To tighten a mower's track, the front wheel's axle slides along a level slot, 15.3 mm high, in each web of the track beam; this part links the axle's end to the rod that pushes it. The datum is the web's outer face and the axle's axis. An M8 screw with a 14 mm head clamps the part to the face and into the axle. An M8 threaded rod arrives from the rear, parallel to the slot, level with the axle and 14 mm out from the face; it must be fixed to the part and locked by a thin nut. Should the clamp slip at full reverse torque, the rod pushes with 1.0 kN. Mud reaches everything. Make 1,200 a year.

Screw and rod lie at right angles, one through the web's face and one along it, so an L of 4 mm S235 joins them. It is laser cut, folded once, then drilled 6.8 mm and tapped: cut before the fold, that hole's edge would lie only 2.6 mm from the bend and be drawn oval.

The flat leg ends in a 16 mm radius round an 8.4 mm hole. At 32 mm wide it bridges the slot with about 8 mm of bearing on each side, and so also serves as the screw's washer.

The other leg stands up with its rear face 40 mm behind the axle, clear of the screw's head and its key. It is 27 mm high and carries an M8 thread at 14 mm. The thread is only 4 mm long, hence the lock nut.

Both legs are 24 mm wide at the fold. A push of 1.0 kN acts 12 mm off the flat leg's middle, so 12 N m bends it: 188 MPa, plus 10 MPa direct. That is below the 235 MPa yield, with a thin margin for a rare load.

The part in CadQuery (millimetres):

```python
"""Tension eye. The eye lies on z = 0 about the axle; its flange stands up at x = EYE_L."""

import cadquery as cq

PLATE = 4  # sheet thickness
EYE_R = 16
EYE_L = 40
EYE_OUT = 27
ROD_OUT = 14

# The section of the folded sheet; the inside radius is one thickness.
sheet = (
    cq.Workplane("XZ")
    .moveTo(-EYE_R, 0)
    .lineTo(EYE_L - 2 * PLATE, 0)
    .tangentArcPoint((EYE_L, 2 * PLATE), relative=False)
    .lineTo(EYE_L, EYE_OUT)
    .lineTo(EYE_L - PLATE, EYE_OUT)
    .lineTo(EYE_L - PLATE, 2 * PLATE)
    .tangentArcPoint((EYE_L - 2 * PLATE, PLATE), relative=False)
    .lineTo(-EYE_R, PLATE)
    .close()
    .extrude(EYE_R, both=True)
)

outline = (
    cq.Workplane("XY")
    .circle(EYE_R)
    .extrude(EYE_OUT)
    .union(cq.Workplane("XY").box(EYE_L, 24, EYE_OUT, centered=(False, True, False)))
)

eye = (
    sheet.intersect(outline)
    .cut(cq.Workplane("XY").circle(8.4 / 2).extrude(PLATE))
    .cut(cq.Workplane("YZ", origin=(EYE_L, 0, ROD_OUT)).circle(8 / 2).extrude(-PLATE))  # M8
)

result = eye
```
